Please design the robot's tool flange, 300 a year. Heights run upward from the tool's face, in mm.

The tool's side follows ISO 9409-1-125-6-M10: 80 H7 register, six M10 on 125, and a 10 mm dowel on the same circle at 90°. The other side joins the reducer's output, a steel disc 130 across. Its face is at 29.5, with six M10 threads on 56, a reamed 10 mm pin hole, 10 deep, at radius 50 and 30°, and a 9 mm oil way in the middle. That oil has to be drained here without taking the tool off. The reducer's fixed case, 190 across, begins at 56.5.

The flange carries 110 kg and turns with up to 396 N m. Tools must come back to the same place after a change, and a fitter needs a mark toward x to set the axis to zero.

Register, face and reducer seat must run true to each other, which makes this a lathe job. I use 42CrMo4, because tools are changed often and the threads and dowel hole must last.

The body is 160 across and 52 high, 4.5 short of the fixed case. A 130 bore fits over the reducer's disc from below. The tool's register is 80 by 8 deep, so 21.5 of steel is left between the two.

Six M10 screws hold it to the disc, with their heads sunk 11 into the register's floor. At about 44 kN each they carry 6 × 44,000 × 0.15 × 0.028 = 1,100 N m by friction, nearly three times the peak. A diamond pin, pressed into the flange, only clocks the joint.

Oil comes down a central hole, sealed by an O-ring in the face, and leaves sideways at an M10 × 1 plug in the rim, which the tool doesn't cover. A notch 4 wide in the upper rim marks zero. A shallow groove runs round the outside.

The part in CadQuery (millimetres):

```python
"""Tool flange. Sizes, notes and profiles of the robot's other pieces stand here too; only "tool_flange" is built."""

from math import cos, radians, sin, tan
import cadquery as cq

PITCH = {10: 1.5}  # ISO 261 coarse
TOOL_Z = -251.5
CORD, GROOVE_DEPTH, GROOVE_WIDTH = 3, 2.4, 4  # O-rings
DRAIN_O_RING = 18
DRAIN_D, DRAIN_PLUG = 9, (10, 8)  # oil ways, and their taper plugs M10 x 1
ZERO_NOTCH = (4, 3)
WRIST_FOOT = -165
WRIST_CARRIER_D = 130
WRIST_CARRIER_FACE = -57
FLANGE_D, FLANGE_HEIGHT, FLANGE_BORE, FLANGE_RECESS = 160, 52, 80, 8
FLANGE_FLOOR = WRIST_FOOT + WRIST_CARRIER_FACE - TOOL_Z
CARRIER_DOWEL_ANGLE = 30
DOWEL = (10, 20)
FLANGE_DRAIN_Z, FLANGE_GROOVE = 19, (28, FLANGE_D - 2, 2)  # the wrist's oil runs down through the carrier, and out at a plug in the rim; groove: z, diameter, width


def polar(r, angle):
    return r * cos(radians(angle)), r * sin(radians(angle))


def drilled(*steps):
    """A blind hole's tool, up from the origin. steps: (diameter, depth where it ends); the drill leaves a cone of 140 degrees."""
    points, start = [(0, 0)], 0
    for d, end in steps:
        points += [(d / 2, start), (d / 2, end)]
        start = end
    points.append((0, start + d / 2 / tan(radians(70))))
    return cq.Workplane("XZ").polyline(points).close().revolve(360, (0, 0), (0, 1))


def ring(bore, outside, z0, z1):
    return cq.Workplane("XY", origin=(0, 0, z0)).circle(outside / 2).circle(bore / 2).extrude(z1 - z0)


# half section (r, z), each outer edge chamfered
r, bore, cup, edge = FLANGE_D / 2, FLANGE_BORE / 2, WRIST_CARRIER_D / 2, 1
profile = [
    (r - edge, 0), (r, edge),
    (r, FLANGE_HEIGHT - edge), (r - edge, FLANGE_HEIGHT),
    (cup + edge, FLANGE_HEIGHT), (cup, FLANGE_HEIGHT - edge),
    (cup, FLANGE_FLOOR), (0, FLANGE_FLOOR),
    (0, FLANGE_RECESS), (bore, FLANGE_RECESS),
    (bore, edge), (bore + edge, 0),
]
body = cq.Workplane("XZ").polyline(profile).close().revolve(360, (0, 0), (0, 1))

# tool bolts and dowel, from below
tap = drilled((10, 18), (10 - PITCH[10], 18 + 3 * PITCH[10]))
body = body.cut(cq.Workplane("XY").polarArray(125 / 2, 0, 360, 6).eachpoint(tap.val(), True))
ream = drilled((DOWEL[0], 12), (DOWEL[0] - 0.2, 14))
body = body.cut(ream.translate((0, 125 / 2, 0)))

# carrier bolts, their heads in the recess
recess = cq.Workplane(cq.Plane((0, 0, FLANGE_RECESS), (1, 0, 0), (0, 0, -1)))
body = body.copyWorkplane(recess).polarArray(56 / 2, 0, 360, 6).cboreHole(11, 18, 11)

# carrier dowel and sump, from the floor down
down = ((0, 0, 0), (1, 0, 0), 180)
body = body.cut(ream.rotate(*down).translate((*polar(50, CARRIER_DOWEL_ANGLE), FLANGE_FLOOR)))
sump = drilled((DRAIN_D, FLANGE_FLOOR - FLANGE_DRAIN_Z + 3.5))
body = body.cut(sump.rotate(*down).translate((0, 0, FLANGE_FLOOR)))

# drain, from the rim inward
for tool in (drilled((DRAIN_PLUG[0], 12), (DRAIN_PLUG[0] - 1, 15)), drilled((7, FLANGE_D / 2))):
    body = body.cut(tool.rotate((0, 0, 0), (1, 0, 0), -90).translate((0, -FLANGE_D / 2, FLANGE_DRAIN_Z)))

# O-ring groove round the sump's mouth
d = DRAIN_O_RING + CORD
body = body.cut(ring(d - GROOVE_WIDTH, d + GROOVE_WIDTH, FLANGE_FLOOR - GROOVE_DEPTH, FLANGE_FLOOR + 1))

# zero notch: it runs along x in a level face
width, depth = ZERO_NOTCH
notch = (
    cq.Workplane("XY", origin=(FLANGE_D / 2 - 1.5, 0, FLANGE_HEIGHT))
    .slot2D(11 + width, width)
    .extrude(depth, both=True)
)
body = body.cut(notch)

# groove round the rim
z, d, width = FLANGE_GROOVE
body = body.cut(ring(d, FLANGE_D + 2, z - width / 2, z + width / 2))

result = body
```
